Under four arms of a spraying drone, this part holds a spray nozzle and feeds it from a hose.

Datum: the nozzle's axis, at the flat, 42 mm wide underside of the motor mount.

- Two M3 threads in the underside, 15.5 mm to each side across the arm.
- The nozzle points straight down. It has a G1/8 stud 6 mm long and a hexagon 19 mm across flats, and seals on its end face.
- The hose comes from inboard, level with the arm. Its fitting has an M6 stud 6 mm long and a sealing face; its nut is 9 mm across.
- From 19 mm inboard, a keel and its screw reach 7 mm below the datum.
- 0.4 litres a minute at 3 bar.
- Crop chemicals, sun and vibration.
- 800 a year.

Liquid enters from the side and leaves downward, so the stem is a bar with two meeting bores. Acetal turns cleanly, seals at 3 bar and doesn't corrode. At 800 a year, turning and a little milling avoid a mould.

The body is 22 mm across, which covers the nozzle hexagon's 21.9 mm corners. The G1/8 port goes 10 mm up from the bottom. The hose port lies 17 mm below the mount, on a milled flat 12 mm high that gives the fitting a true sealing face. Flat and nozzle port follow one another without overlap, and that sets the 33 mm length. The fitting's nut stays more than 5 mm below the keel and its screw.

A 4 mm bore joins the two ports; the liquid moves at only 0.5 m/s.

At the top, a 4 mm flange, 40 mm long, carries two 3.4 mm holes for screws from below. It stays within the mount's width, and 3.2 mm fillets lead it into the body.

The model, in CadQuery:

```python
"""Nozzle stem."""

from math import radians, tan
import cadquery as cq

M3_CLEAR = 3.4
EDGE = 0.5  # lead-in chamfer
PORT = 9.73
STEM_D, STEM_L, STEM_PORT, STEM_FLAT, STEM_BORE = 22, 33, 17, 9.5, 4
STEM_SCREWS, STEM_FLANGE_W, STEM_FLANGE_T = 31, 9, 4
BARB_THREAD = 6
BARB_STUD = 6


def drilled(d, depth):
    """A blind hole with its drill's point, up from the origin."""
    return (
        cq.Workplane("XZ")
        .polyline([(0, 0), (d / 2, 0), (d / 2, depth), (0, depth + d / 2 * tan(radians(20)))])
        .close()
        .revolve(360, (0, 0), (0, 1))
    )


flange = (
    cq.Workplane("XY")
    .circle(STEM_D / 2)
    .extrude(-STEM_FLANGE_T)
    .union(
        cq.Workplane("XY")
        .slot2D(STEM_SCREWS + STEM_FLANGE_W, STEM_FLANGE_W, 90)
        .extrude(-STEM_FLANGE_T)
    )
    .edges("|Z")
    .edges(cq.selectors.BoxSelector((-5, -STEM_D / 2, -STEM_FLANGE_T), (5, STEM_D / 2, 0)))
    .fillet(3.2)
    .faces(">Z")
    .workplane(origin=(0, 0, 0))
    .rarray(1, STEM_SCREWS, 1, 2)
    .hole(M3_CLEAR)
)

# the seat of the hose barb
seat = (
    cq.Workplane("XY")
    .box(5, STEM_D, 12, centered=(False, True, True))
    .translate((-STEM_FLAT - 5, 0, -STEM_PORT))
)
barb_thread = (
    cq.Workplane("YZ", origin=(-STEM_FLAT, 0, -STEM_PORT))
    .circle(BARB_THREAD / 2)
    .extrude(BARB_STUD + 1.5)
)
barb_drill = (
    drilled(BARB_THREAD - 1, STEM_FLAT)
    .rotate((0, 0, 0), (0, 1, 0), 90)
    .translate((-STEM_FLAT, 0, -STEM_PORT))
)

stem = (
    cq.Workplane("XY")
    .circle(STEM_D / 2)
    .extrude(-STEM_L)
    .faces("<Z")
    .chamfer(EDGE)
    .union(flange)
    .cut(seat)
    .faces("<Z")
    .workplane(origin=(0, 0, 0))
    .hole(PORT, 8)
    .cut(drilled(8.8, 10).translate((0, 0, -STEM_L)))
    .cut(drilled(STEM_BORE, STEM_L - STEM_PORT + 3).translate((0, 0, -STEM_L)))
    .cut(barb_thread)
    .cut(barb_drill)
)

result = stem
```
